A drone's two wings slide onto tubes that cross the fuselage. Something must stop them sliding off again, and that is this part: it runs straight through the fuselage from one wing to the other. There are two in each aircraft, so 120 a year.

Measured from the centreline, each wing begins at 75 mm with an end rib 14 mm wide. An M3 screw comes down through each rib at 82 mm and must find its thread in this part; it reaches 4 mm below the part's upper face. The wing is thin here: the part may be no more than 15 mm wide and 4 mm high, and it must end inside the ribs.

Someone pulling on a wing tip puts 100 N on the pair, 50 N on each. The wings come off after every job, so the threads see constant use.

Threads that are used after every job should be metal, so the tie is a flat bar of 6061-T6. It is laser-cut from 3 mm sheet, and the two holes are then drilled and tapped M3 in a jig. Three millimetres give six turns of thread.

The bar is 12 mm wide and 174 long. It ends 5 mm beyond each screw and 2 mm short of the rib's outer face. Rounded corners help it into its slots.

Strength is no problem. Two long windows, 64 × 5 mm, leave 7 × 3 = 21 mm² of section, and 50 N there is 2.4 MPa. The windows take about 5 g off a 17 g bar. They stop well short of the screws, so the threaded ends keep their full width.

The model, in build123d:

```python
"""Wing tie. A flat bar through the pod; a screw through each root rib holds the wings on their joiners."""

from build123d import *

CUT = Mode.SUBTRACT
M3 = 3
TIE_W = 12
TIE_T = 3
TIE_L = 174
TIE_SCREW_Y = 82
TIE_WINDOW, TIE_WINDOW_PITCH = (64, 5), 72

with BuildPart() as tie:
    with BuildSketch():
        RectangleRounded(TIE_W, TIE_L, 3)
        with GridLocations(0, 2 * TIE_SCREW_Y, 1, 2):
            Circle(M3 / 2, mode=CUT)
        with GridLocations(0, TIE_WINDOW_PITCH, 1, 2):
            SlotOverall(*TIE_WINDOW, rotation=90, mode=CUT)
    extrude(amount=TIE_T)

result = tie.part
```
